This housing carries the drive that turns a toy robot's head; 100,000 are needed a year. Measure from the neck's vertical axis at the height of the motor shaft. The motor (can 20 x 15 mm, 25 long, flats above and below, 6 mm nose, 10 mm tail boss) lies crosswise on that datum, with its face 4.8 to the right and its shaft pointing right. Its worm drives a wheel 17 across and 14.7 high on a vertical 2 mm shaft, 14 right and 10.5 ahead, which reaches from 12.5 below to 27.5 above; the pinion on its top 4 mm takes 4 N from the neck's gear. A lid closes the housing on the plane 10.5 ahead, with 2 mm screws 7 to each side and 13 up. The torso's back offers two screw bosses 13 up, one 17.5 left with its face 11.3 behind, one 20.3 right with its face 4.5 behind, and a slot 2.5 wide, 18 right and 5 down, 11.6 behind. The drive is set down 1.2 mm further right and 0.9 ahead, and slides from there into mesh, guided by that slot.

Everything has to drop in from the front, so I split the housing through the worm wheel's shaft. Each half then forms half of its 2.15 mm bearings, and a plain two-part mould in ABS makes them without a side core. The lower bearing is the floor wall. The upper one is a slim tower, 4.8 across, that ends at 22.5, just under the pinion, because the 4 N of tooth load acts there.

The motor's 10 mm radius, 0.2 of room and a 1.4 wall put the rear face 11.6 behind the neck axis. A bulkhead with an open notch takes the motor's nose, and a window in the left end lets the tail boss and terminals out.

A 2.4 mm peg on the rear face runs in the slot and guides the housing into mesh. Two lobes of different depth then meet the bosses of the back. The right one stands close to the pinion, so the screw there holds the teeth together. It also stands only 0.2 from the tower, and an open gap there would leave the mould a blade of steel 0.2 thick at the seam that would soon bend or chip. So I filled the gap with plastic, 2 deep from the seam and up to 16, where the lobe's round corner has drawn back from the tower; the steel behind the filling and above it starts 1.3 wide.

CAD program (build123d, mm):

```python
"""Head gearcase. X runs to the robot's left, Y up and Z forward; the brief's datum, on the neck's axis at the motor shaft, lies at (0, 260, 0)."""

import cmath
import math
from dataclasses import dataclass
from build123d import *

WALL = 1.6
ROOT = WALL / 4
DRAFT = 1.0
RIB_DRAFT = 0.75
TUBE_DRAFT = 1.5
SHUT_OFF = 3  # the lean of an opening's edge, where cavity and core shut on each other
PLAY = 0.2  # on the diameter, at moulded pivots
PEG = 2.4
GRIP = 8.1


@dataclass(frozen=True)
class Screw:
    """A pan-head tapping screw and the sizes of its bosses."""
    d: float
    length: float
    head: float
    head_high: float
    pilot: float
    clear: float
    well: float
    boss: float
    spigot: float


BIG = Screw(2.6, 8, 4.9, 2.1, 2.1, 2.9, 5.4, 5.6, 4.4)
SMALL = Screw(2.0, 6, 3.8, 1.6, 1.6, 2.3, 4.3, 4.6, 3.6)
SEAT = 2.8  # a screw's head lies this far from the seam
SPIGOT = 1.0  # a boss enters the other half this far
PIN_LOOSE = 2.15
MOTOR_BOSS = 6
NECK_GEAR_Z = (284, 287)
WORM_SHAFT = (-14, 10.5)
HEAD_MOTOR_Z = 260
HEAD_MOTOR_X = WORM_SHAFT[0] + 9.2
HEAD_CASE_X, HEAD_CASE_HALF, HEAD_CASE_DEEP, HEAD_CASE_WALL = (-24.2, 22), 9.4, 22.1, 1.4
HEAD_CASE_SCREWS, HEAD_CASE_PEG = [(-7, 273), (7, 273)], (-18, 255)
HEAD_CASE_MOUNTS = {(17.5, 273): HEAD_CASE_DEEP - 0.3, (-20.3, 273): 15}  # place of the lobes that are screwed to the torso's back, and their depth from the seam


def corners(points, fill):
    """An outline's corners, the ways of its sides, the angle at each corner and how far its radius reaches along the sides."""
    at, n = [complex(*p[:2]) for p in points], len(points)
    sides = [at[(k + 1) % n] - at[k] for k in range(n)]
    turns = [cmath.phase(sides[k] / sides[k - 1]) for k in range(n)]
    reach = [(p[2] if len(p) > 2 else 0) * math.tan(abs(turn) / 2) for p, turn in zip(points, turns)]
    room = [min(1, fill * abs(sides[k]) / (reach[k] + reach[(k + 1) % n] or 1e-9)) for k in range(n)]
    return at, [s / abs(s) for s in sides], turns, [reach[k] * min(room[k - 1], room[k]) for k in range(n)]


def inset(points, by, least=0.3):
    """The outline moved inward, by one amount or by one for each side; round corners keep the radius least."""
    at, ways, turns, reach = corners(points, 0.92)
    by, hand, out = by if isinstance(by, list) else [by] * len(at), math.copysign(1, sum(turns)), []
    for k, turn in enumerate(turns):
        mean, skew = (by[k - 1] + by[k]) / 2, (by[k - 1] - by[k]) / 2
        slide = skew * hand / math.sin(turn / 2) if abs(turn) > 0.5 else 0
        p = at[k] + ways[k - 1] * cmath.rect(1, turn / 2) * complex(slide, hand * mean / math.cos(turn / 2))
        radius = reach[k] and max(reach[k] / math.tan(abs(turn) / 2) - mean * math.copysign(1, turn * hand), least)
        out.append((p.real, p.imag, radius))
    return out


def outline_edges(points, place):
    """The lines and arcs through the corners, in their order."""
    at, ways, turns, reach = corners(points, 0.99)
    spot, edges = lambda p: place(p.real, p.imag), []
    for k, turn in enumerate(turns):
        start, end, following = at[k] - ways[k - 1] * reach[k], at[k] + ways[k] * reach[k], (k + 1) % len(at)
        if reach[k]:
            middle = (start + end) / 2 - 1j * (end - start) / 2 * math.tan(turn / 4)
            edges.append(Edge.make_three_point_arc(spot(start), spot(middle), spot(end)))
        edges.append(Edge.make_line(spot(end), spot(at[following] - ways[k] * reach[following])))
    return edges


def outline(points, place=lambda x, y: (x, y, 0)):
    return Wire(outline_edges(points, place))


def skinned(sections):
    """A solid through sections along Y that have the same lines and arcs: cubic rails run through them, and each line or arc is a face lofted across its rails."""
    faces = []
    for edges in zip(*sections):
        steps = 1 if edges[0].geom_type == GeomType.LINE else 3
        rails = [Edge.make_spline([edge @ (k / steps) for edge in edges], parameters=list(range(len(edges)))) for k in range(steps + 1)]
        faces += Shell.make_loft([Wire([rail]) for rail in rails]).faces()
    ends = [Face(Wire([face.edges().sort_by(Axis.Y)[k] for face in faces])) for k in (0, -1)]
    return Solid(Shell([*faces, *ends]))


def rect(x0, x1, y0, y1, r=0):
    return [(x0, y0, r), (x1, y0, r), (x1, y1, r), (x0, y1, r)]


def flattened(solid):
    """A ruled loft with true planes for its flat sides."""
    flat = lambda face: face.geom_type == GeomType.BSPLINE and face.is_planar
    return Solid(Shell([Face(face.outer_wire()) if flat(face) else face for face in solid.faces()])) if any(map(flat, solid.faces())) else solid


def creases(body):
    """The sharp edges that stand out from a solid."""
    normals = {}
    for face in body.faces():
        for edge in face.edges():
            normals.setdefault(edge, []).append(face.normal_at(edge @ 0.5))
    return [edge for edge, ways in normals.items() for a, b in zip(ways, ways[1:]) if a.get_angle(b) > 20 and not body.is_inside(edge @ 0.5 + (a - b).normalized() * 0.05)]


def slab(points, z0, z1, t=0, draft=DRAFT, bevel=0, edge=0, lean=0, true_at=None, least=0.3):
    """An extrusion that narrows toward z1 by its draft, t inside the outline, with a bevel or a round edge at z1."""
    way, true_at = math.copysign(1, z1 - z0), z0 if true_at is None else true_at
    ring = lambda z, more=0: outline(inset(points, t + more + way * (z - true_at) * math.tan(math.radians(draft)), least), lambda x, y: (x, y, z - lean * y))
    if not draft and not bevel:
        solid = Solid.extrude(Face(ring(z0)), (0, 0, z1 - z0))
    else:
        solid = Solid.make_loft([ring(z0), ring(z1 - way * bevel), ring(z1, bevel)] if bevel else [ring(z0), ring(z1)], ruled=True)
        solid = flattened(solid)
    return solid.fillet(edge, solid.faces().sort_by(Axis.Z)[-1 if way > 0 else 0].edges()) if edge else solid


def across(points, x0, x1, t=0):
    """An outline given as (Z, Y), extruded along X."""
    return Solid.extrude(Face(outline(inset(points, t), lambda z, y: (x0, y, z))), (x1 - x0, 0, 0))


def rod(a, b, d):
    way = Vector(b) - Vector(a)
    return Solid.make_cylinder(d / 2, way.length, Plane(a, z_dir=way))


def post(at, d, z0, z1, draft=DRAFT, lead=0):
    """A boss or a core pin: d across at its tip z0, where it has its lead-in, and wider toward z1."""
    way, r = math.copysign(1, z1 - z0), d / 2
    line = [(0, z0), *([(r - lead, z0), (r, z0 + way * abs(lead))] if lead else [(r, z0)]), (r + abs(z1 - z0) * math.tan(math.radians(draft)), z1), (0, z1)]
    return turned(line).moved(Pos(*at))


def hole(at, d, z0, z1, lead=0):
    """A straight bore with its mouth, and a lead-in, at z0."""
    return post(at, d, z0, z1, 0, -lead)


def turned(line):
    """An outline (radius, Z) revolved about Z."""
    return Solid.revolve(Face(outline(line, lambda r, z: (r, 0, z))), 360, Axis.Z)


def between(rows, y):
    """The row at height y, on curves that pass through the given rows and never overshoot them."""
    k = max(0, min(sum(row[0] <= y for row in rows) - 1, len(rows) - 2))
    rates = [[(v - u) / (b[0] - a[0]) for u, v in zip(a, b)] for a, b in zip(rows, rows[1:])]
    slopes = [rates[0], *([2 * p * q / (p + q) if p * q > 0 else 0 for p, q in zip(a, b)] for a, b in zip(rates, rates[1:])), rates[-1]]
    h = rows[k + 1][0] - rows[k][0]
    s = (y - rows[k][0]) / h
    return [(1 + 2 * s) * (1 - s) ** 2 * a + s * (1 - s) ** 2 * h * p + s * s * (3 - 2 * s) * b + s * s * (s - 1) * h * q
            for a, b, p, q in zip(rows[k], rows[k + 1], slopes[k], slopes[k + 1])][1:]


@dataclass(frozen=True)
class Half:
    """One side of a seam. Heights h count from the seam into this half; bodies run a little past the seam and are trimmed when they are shelled."""
    side: int
    seam: float = 0
    lean: float = 0

    def z(self, h, y=0):
        return self.seam - self.lean * y + self.side * h

    def slab(self, points, high, t=0, bevel=0, edge=0, draft=DRAFT, past=2, least=0.3):
        return slab(points, self.z(-past - t), self.z(high - t), t, draft, bevel and max(bevel - 0.6 * t, 0.2), edge and max(edge - t, 0.4), self.lean, self.seam, least)

    def rounded(self, body, radius):
        """A body whose sharp edges in this half are rounded."""
        solid = body.solid()
        return solid.fillet(radius, [edge for edge in creases(solid) for at in [edge @ 0.5] if self.side * (at.Z - self.z(0, at.Y)) > 0])

    def coved(self, body, t, ribs=(), wall=WALL):
        """At t = wall a body is the room inside a shell. It is then rounded, so that the walls meet in a radius and the ribs stand on one."""
        if t != wall:
            return body
        room = self.rounded(body, wall / 2)
        return self.rounded(room.cut(*ribs), ROOT) if ribs else room

    def disc(self, at, d, face, t=0, bevel=1):
        """A round body that ends at Z = face."""
        return post(at, d - 2 * t, face - self.side * t, self.z(-2.2 - t, at[1]), DRAFT, max(bevel - 0.6 * t, 0))

    def loft(self, rows, section, t=0, count=12):
        """A smooth body along Y through the rows, t inside its surface."""
        ys = [rows[0][0] + (rows[-1][0] - rows[0][0]) * k / (count - 1) for k in range(count)]
        cuts, sections = [section(*between(rows, y)) for y in ys], []
        for k, (y, cut) in enumerate(zip(ys, cuts)):
            a, b = max(k - 1, 0), min(k + 1, count - 1)
            middles = [[(complex(*p[:2]) + complex(*q[:2])) / 2 for p, q in zip(c, c[1:])] for c in (cuts[a], cuts[b])]
            slopes = [((m1 - m0) / way).imag / (ys[b] - ys[a]) for m0, m1, way in zip(*middles, corners(cut, 1)[1])]
            feet = [(p[0] + (p[0] - q[0]) / q[1] * (3 + abs(t)), -3 - abs(t)) for p, q in ((cut[0], cut[1]), (cut[-1], cut[-2]))]
            points = inset([feet[0], *cut[1:-1], feet[1]], [*(t * min(math.hypot(1, s), 2.2) for s in slopes), 0])
            sections.append(outline_edges(points, lambda x, h: (x, y, self.z(h, y))))
        return skinned(sections)

    def notch(self, points, high, draft=DRAFT):
        """An opening in the rim, which the core forms."""
        return self.slab(points, high, draft=draft, past=7)

    def window(self, points, high):
        """A deep notch. It is as wide at its end, and its edges lean so that cavity and core shut on a slope."""
        return self.notch(inset(points, high * (math.tan(math.radians(DRAFT)) - math.tan(math.radians(SHUT_OFF)))), high, SHUT_OFF)

    def beyond(self, h=0):
        """All that lies on the far side of the height h."""
        return slab(rect(-300, 300, -300, 600), self.z(h), self.z(-200), draft=0, lean=self.lean)

    def recess(self, at, d, floor, t=0):
        """A round hollow in the outside, with its floor at Z = floor."""
        return post(at, d + 2 * t, floor - self.side * t, floor + self.side * 70)

    def ring_groove(self, at, d, face):
        """It leaves a hub in the middle of a disc that ends at Z = face."""
        return self.recess(at, d, face - self.side * 0.5).cut(post(at, d - 5, face + self.side * 0.1, face - self.side, 15))

    def tube(self, at, d, bore, tip):
        """A boss for a pin, cored out behind the pin's end."""
        floor = tip + self.side * GRIP
        cores = [hole(at, bore, tip, floor, 0.3), post(at, bore - 0.6, floor, floor + self.side * 40, -RIB_DRAFT)] if bore > 3 else [post(at, bore, floor, tip, RIB_DRAFT)]
        return self.boss(at, d, tip, TUBE_DRAFT).cut(*cores)

    def boss(self, at, d, tip, draft=RIB_DRAFT):
        """A round pad that runs from Z = tip into the wall."""
        return post(at, d, tip, tip + self.side * 70, draft)

    def rib(self, points, tip, lead=0):
        """A rib that runs from Z = tip, where it has its lead-in, into the wall, and thickens on the way."""
        return slab(points, tip + self.side * 40, tip, draft=RIB_DRAFT, bevel=lead, true_at=tip)


@dataclass(frozen=True)
class Casing:
    """A moulded half shell: its skin, the openings in its rim, and its screws as (place, screw). Their heads lie in wells of the one half and they bite in the bosses of the other."""
    half: Half
    skin: object
    openings: object = None
    screws: tuple = ()
    wells: bool = False
    wall: float = WALL
    seat: float = SEAT

    def pits(self, t):
        z = self.half.z
        return [post(at, screw.well + 1.5 * t, z(self.seat - 1.4 * t, at[1]), z(70, at[1]), RIB_DRAFT) for at, screw in self.screws if self.wells]

    def room(self, t):
        """What lies t under the surface, with the openings."""
        room = self.skin(self.half, t)
        room = room.fuse(*self.openings(self.half)) if self.openings else room
        return room.cut(*self.pits(t)) if self.pits(t) else room

    def screw_places(self):
        return [Pos(*at, self.half.z(self.seat, at[1])) * Rot(90 - 90 * self.half.side, 0, 0) for at, _ in self.screws]


def pair(first, second, skin, openings, screws, **more):
    """Two casings that close on each other; the screws go in from the second."""
    return Casing(first, skin, openings, screws, False, **more), Casing(second, skin, openings, screws, True, **more)


def sized(spots, screw=BIG):
    return [(at, screw) for at in spots]


def join(*solids):
    add(list(solids), clean=False)


def cut(*solids):
    add(list(solids), mode=Mode.SUBTRACT, clean=False)


def shell(casing, *inside):
    """The skin less the room inside, which leaves the ribs and bosses. It is trimmed at the seam, but for the spigots that enter sockets under the other half's wells."""
    half, z, room = casing.half, casing.half.z, casing.room(casing.wall)
    biting = [] if casing.wells else casing.screws
    room = room.cut(*inside, *(half.boss(at, screw.boss, z(-SPIGOT - 0.1, at[1])) for at, screw in biting))
    spigots = [post(at, screw.spigot, z(-SPIGOT, at[1]), z(1, at[1]), DRAFT, 0.3) for at, screw in biting]
    body = casing.skin(half, 0)
    join(body)
    cut(room, *casing.pits(0))
    cut(half.beyond().cut(*spigots) if spigots else half.beyond())
    for at, screw in casing.screws:
        if casing.wells:
            cut(hole(at, screw.clear, z(-1, at[1]), z(casing.seat + 1, at[1])), *([hole(at, screw.spigot + PLAY, z(-0.1, at[1]), z(SPIGOT, at[1]), 0.6)] if casing.seat == SEAT else ()))
        else:
            floor = half.side * (height(body, half, at) - z(-SPIGOT, at[1])) - casing.wall
            cut(pilot(at, screw, z(-SPIGOT, at[1]), half.side * min(floor, 11 * screw.pilot)))


def pilot(at, screw, mouth, deep):
    """The cored hole in which a screw cuts its thread; it runs deep from its mouth, along Z or against it."""
    r, way = screw.pilot / 2, math.copysign(1, deep)
    return turned([(0, mouth - way), (r + 0.2, mouth - way), (r + 0.2, mouth), (r, mouth + 0.3 * way), (r - abs(deep) * math.tan(math.radians(RIB_DRAFT)), mouth + deep), (0, mouth + deep)]).moved(Pos(*at))


def height(solid, half, at):
    """Z of a body's outer surface over a place."""
    return max((p.Z for p, _ in solid.find_intersection_points(Axis((*at, 0), (0, 0, 1)))), key=lambda z: half.side * z)


CASE_LID, CASE_REAR = Half(1, WORM_SHAFT[1]), Half(-1, WORM_SHAFT[1])


def head_case_skin(half, t):
    (x0, x1), high, lobes = HEAD_CASE_X, HEAD_CASE_HALF, [*HEAD_CASE_SCREWS, *(HEAD_CASE_MOUNTS if half is CASE_REAR else ())]
    body = half.slab(rect(x0, x1, HEAD_MOTOR_Z - high, HEAD_MOTOR_Z + high, 2), HEAD_CASE_DEEP if half is CASE_REAR else 3.6, t, least=1 if t else 0.3)
    lumps = [half.slab(rect(x - 3.7, x + 3.7, HEAD_MOTOR_Z, y + 3.7, 3), HEAD_CASE_MOUNTS.get((x, y), 3.3 if half is CASE_LID else 8), t, past=1.5) for x, y in lobes]
    if half is CASE_LID:
        dome = half.slab(rect(x0 + 0.2, WORM_SHAFT[0] + 10.1, HEAD_MOTOR_Z - high + 0.4, HEAD_MOTOR_Z + high - 0.4, 2), 10.4, t, past=1.2, least=1 if t else 0.3)
        return half.coved(body, t, wall=HEAD_CASE_WALL).fuse(*lumps, half.coved(dome, t, wall=HEAD_CASE_WALL))
    bulkhead = half.rib(rect(HEAD_MOTOR_X - 1.3, HEAD_MOTOR_X - 0.15, HEAD_MOTOR_Z - 12, HEAD_MOTOR_Z + 12), MOTOR_BOSS / 2 + 0.08)
    return half.coved(body, t, [bulkhead], HEAD_CASE_WALL).fuse(*(half.coved(lump, t, wall=HEAD_CASE_WALL) for lump in lumps))


def head_case_openings(half):
    shaft = rod((WORM_SHAFT[0], HEAD_MOTOR_Z - 12, half.seam), (WORM_SHAFT[0], NECK_GEAR_Z[1], half.seam), PIN_LOOSE)
    terminals = half.window(rect(HEAD_CASE_X[1] - 3, HEAD_CASE_X[1] + 3, HEAD_MOTOR_Z - 5.3, HEAD_MOTOR_Z + 5.3), half.seam + 8)
    return [shaft, terminals] if half is CASE_REAR else [shaft]


HEAD_CASE, HEAD_CASE_LID = pair(CASE_REAR, CASE_LID, head_case_skin, head_case_openings, sized(HEAD_CASE_SCREWS, SMALL), wall=HEAD_CASE_WALL)
TOWER = (HEAD_MOTOR_Z + HEAD_CASE_HALF - 1, NECK_GEAR_Z[0] - 1.5)


def tower(half):
    """The worm shaft's upper bearing."""
    x = WORM_SHAFT[0]
    join(rod((x, TOWER[0], half.seam), (x, TOWER[1], half.seam), 4.8).cut(half.beyond(), head_case_openings(half)[0]))


r, floor = MOTOR_BOSS / 2 + 0.08, CASE_REAR.z(HEAD_CASE_DEEP)
with BuildPart() as part:
    shell(HEAD_CASE)
    tower(CASE_REAR)
    join(CASE_REAR.slab(rect(WORM_SHAFT[0] - 3.8, WORM_SHAFT[0] - 1.2, HEAD_MOTOR_Z + 9, HEAD_MOTOR_Z + 16), 2, past=0))  # fills the gap between tower and right lobe, where the mould's steel would be 0.2 thick
    cut(across([(-r, HEAD_MOTOR_Z - r, r), (10, HEAD_MOTOR_Z - r - 0.15), (10, HEAD_MOTOR_Z + r + 0.15), (-r, HEAD_MOTOR_Z + r, r)], HEAD_MOTOR_X - 2, HEAD_MOTOR_X + 1))
    join(post(HEAD_CASE_PEG, PEG, floor - 3, floor + 0.5, 0, 0.3))
    for at, deep in HEAD_CASE_MOUNTS.items():
        cut(hole(at, SMALL.clear, CASE_REAR.z(deep + 1), CASE_REAR.z(deep - 3)), post(at, SMALL.well, CASE_REAR.z(deep - HEAD_CASE_WALL), CASE_REAR.z(-1), RIB_DRAFT))

result = part.part
```
